A transformer's foil winding starts at its bore, and 1,340 A must get from there to a terminal lead outside. Design that conductor; keep it below 3 A/mm². It lives in oil at 100 °C.

Datum: the coil's axis at mid-height.

- Bore tube: outside radius 134. The foil is 600 high and starts 30° clockwise from the x axis, seen from above. You may take 12 of the radial build.
- A 35 kV winding surrounds it, radius 201 to 241, top at z = 290. Keep 34 from it.
- Way out through the ring on top: z = 310 to 337, y = −134 to 30. Beyond x = 190 it is open upward.
- A clamping beam lies over the ring up to x = 186.
- Lead: brazed to your face at x = 217, centred at y = −104, z = 458, 50 wide and high.

Two per transformer, 600 a year. All in millimetres.

A 50 × 10 mm section gives 500 mm² and 2.7 A/mm², and matches the lead's 50 mm lap. The crank narrows to 46 mm, which makes 2.9 A/mm² there. The bar is flat on a round tube, so square outer edges would stand 12.15 mm out and miss the radial allowance by 0.15 mm. Both edges are rounded by 2 mm, along the foil and round the first bend, which brings them to 11.9 mm. Copper ETP carries the current and takes welding to the foil and brazing to the lead.

The bar stands against the bore tube over the foil's whole height, from z = −310. It turns outward with its underside at z = 325. That height is the tight spot: it keeps 35 mm to the 35 kV winding below, and the top at 335 still passes 2 mm under the way's roof at 337.

The flat stretch cranks sideways, because the foil starts at −30° while the lead waits at y = −104. Past the beam a second bend takes the bar up to z = 483. Its inner face is at x = 207, 21 mm from the beam's flank.

The crank lies in the plane of the sheet, so one laser-cut blank with two folds makes the whole shape. The two edges are rounded while the blank is flat. The inside radius is 15 mm, one and a half thicknesses.

CAD program (build123d, mm):

```python
"""Phase tail."""

from math import cos, radians, sin
from build123d import *

UP = (0, 0, 1)
SIDES = (-1, 1)


def polar(radius, angle, centre=(0, 0)):
    return centre[0] + radius * cos(radians(angle)), centre[1] + radius * sin(radians(angle))


def row(count, pitch, middle=0):
    return [middle + (k - (count - 1) / 2) * pitch for k in range(count)]


DEPTH = 2000
MID_Y = DEPTH / 2
TANK_X = (-660, -46)
CORE_X = sum(TANK_X) / 2
CORE_Z = 862
OIL_GAP = 34  # from 35 kV to all else in the tank: 85 kV on test, at 2.5 kV a mm
FORMER_R = (131, 134)
LV_BUILD = 33
HV_BUILD = 40
LV_R = (FORMER_R[1], FORMER_R[1] + LV_BUILD)
HV_R = (LV_R[1] + OIL_GAP, LV_R[1] + OIL_GAP + HV_BUILD)
LIMB_PITCH = 2 * HV_R[1] + OIL_GAP
LIMB_Y = row(3, LIMB_PITCH)
LV_H = 620
LV_BUSHING_Y = row(4, 110, 435)
LEAD_W, LEAD_T, LEAD_X, LEAD_Z = 50, 10, -136, row(3, 65, 1320)  # the leads' width, thickness, plane and three middle heights, in the transformer's frame; this part meets the second height
START_ANGLE = -30
TAIL_BEND = 15
EDGE_R = 2  # on the bar's outer edges, which would else stand more than 12 out from the bore tube
TAIL_Y, TAIL_KNEE = LV_BUSHING_Y[1] - MID_Y - LIMB_Y[0], LV_H / 2 + TAIL_BEND


def outline(points, plane=Plane.XY):
    """A sketch through points (u, v), or (u, v, corner radius)."""
    with BuildSketch(plane) as sketch:
        Polygon(*[p[:2] for p in points], align=None)
        for u, v, radius in [p for p in points if len(p) == 3]:
            fillet(sketch.vertices().sort_by_distance((u, v, 0))[0], radius)
    return sketch.sketch


def folded(path, t, plane=Plane.XY, radius=None):
    """The section of a folded sheet. The metal lies left of the path; the inside radius is one thickness unless given."""
    radius = radius or t
    ways = [(Vector(b) - Vector(a)).normalized() for a, b in zip(path, path[1:])]
    near, far = [], []
    for point, before, after in zip(path, [ways[0], *ways], [*ways, ways[-1]]):
        shift = Vector(-before.Y - after.Y, before.X + after.X) * (t / (1 + before.dot(after)))
        turn = before.cross(after).Z
        radii = ((), ()) if abs(turn) < 1e-9 else ((radius + t,), (radius,)) if turn > 0 else ((radius,), (radius + t,))
        near.append((*point, *radii[0]))
        far.append((point[0] + shift.X, point[1] + shift.Y, *radii[1]))
    return outline(near + far[::-1], plane)


top = LEAD_Z[1]

bar, face, radial = LV_R[0] + LEAD_T, LEAD_X - CORE_X, Plane.XZ.rotated((0, 0, START_ANGLE))
first, last = bar + TAIL_BEND + 4, face - LEAD_T - TAIL_BEND - 4
with BuildPart() as part:
    extrude(folded([(bar, -LV_H / 2), (bar, TAIL_KNEE), (first, TAIL_KNEE)], LEAD_T, radial, TAIL_BEND), LEAD_W / 2, both=True)
    outer = [polar(LEAD_W / 2, START_ANGLE - side * 90, polar(bar, START_ANGLE)) for side in SIDES]
    fillet([part.edges().sort_by_distance((*p, 0))[0] for p in outer], EDGE_R)  # runs on round the bend, as far as the crank
    crank = [polar(LEAD_W / 2, START_ANGLE - side * 90, polar(first, START_ANGLE)) for side in SIDES] + [(last, y) for y in row(2, LEAD_W, TAIL_Y)]
    extrude(outline(crank, Plane.XY.offset(TAIL_KNEE)), LEAD_T, UP)
    extrude(folded([(last, TAIL_KNEE), (face, TAIL_KNEE), (face, top + LEAD_W / 2 - CORE_Z)], LEAD_T, Plane.XZ.offset(-TAIL_Y), TAIL_BEND),
            LEAD_W / 2, both=True)

result = part.part
```
